- A strap point on the deck of a bomb disposal robot, for tying it down in a van.
- Takes webbing up to 18 mm wide and 5 mm thick, threaded through by hand.
- Pull: half of the robot's weight, 2,000 N, straight up.
- The deck is 15 mm aluminium with two M8 threads, 42 mm apart.
- A turret sweeps over the spot, 37 mm above the deck.
- Outdoor use, with gloved hands and bare webbing nearby.
- Quantity: 60 a year.

A low bridge over the strap is enough, and it passes well under the turret. I mill it from 6061-T6, 62 x 24 x 18 mm, tumble it to take off the burrs, and paint it.

The strap's way is 20 wide and 9 high, and is cut from below. It is then an open slot that a cutter reaches easily, and the deck closes it.

The two M8 screws stand 21 mm either side of the middle, in counterbores 7 deep; their heads end 1 mm above the lug. Between them the bridge is 9 thick. Taken as a beam resting on the screws, it bends with 1,000 N × (21 − 5) mm = 16 N·m. With square edges that would be 16,000 / (24 × 9²/6) = 49 MPa; the rounding of its lower edges raises it to 57 MPa, still far below yield. The corners are rounded to 5 mm.

Under load the strap turns up round the bridge's two lower edges, 24 mm apart. Tumbling alone rounds them by only a few tenths of a millimetre, and they could then cut the webbing. Both therefore have a radius of 5 mm, the thickness of the thickest webbing. I mill it from below with a ball-nosed cutter, in the same setting as the slot.

The part in build123d (millimetres):

```python
"""Lashing lug."""

from build123d import *

X, Y, Z = Vector(1, 0, 0), Vector(0, 1, 0), Vector(0, 0, 1)
FOOT = (Align.CENTER, Align.CENTER, Align.MIN)
CUT = Mode.SUBTRACT
CLEAR = {3: 3.4, 4: 4.5, 5: 5.5, 6: 6.6, 8: 9, 10: 11}
SINK = {3: 6.5, 4: 8, 5: 9.5, 6: 11, 8: 15, 10: 18}


def grid(xs, ys, centre=(0, 0)):
    return [(centre[0] + x, centre[1] + y) for x in xs for y in ys]


def both(size):
    return -size, size


def at_z(points, z):
    return [(a, b, z) for a, b in points]


LUG_SCREWS = grid(both(21), [0])


def seat(point, axis=Z, x=None):
    """A place whose z lies along the axis."""
    axis = Vector(axis).normalized()
    return Location(Plane(point, x or (X if abs(axis.X) < 1e-6 else Y), axis))


def boss(points, way, across, length, mode=Mode.ADD):
    with Locations(*[seat(p, way) for p in points]):
        Cylinder(across / 2, length, align=FOOT, mode=mode)


def drill(points, way, across, depth):
    boss(points, way, across, depth, CUT)


def counterbore(points, way, size, depth, sunk):
    drill(points, way, CLEAR[size], depth)
    drill(points, way, SINK[size], sunk)


with BuildPart() as part:
    with BuildSketch():
        RectangleRounded(62, 24, 5)
    extrude(amount=18)
    Box(20, 24, 18, align=FOOT, mode=CUT)
    with BuildSketch(Plane.YZ) as bridge:
        with Locations((0, 9)):
            Rectangle(24, 9, align=FOOT[1:])
        fillet(bridge.vertices().group_by(Axis.Y)[0], 5)  # the strap turns up round these edges
    extrude(amount=10, both=True)
    counterbore(at_z(LUG_SCREWS, 18), -Z, 8, 18, 7)

result = part.part
```
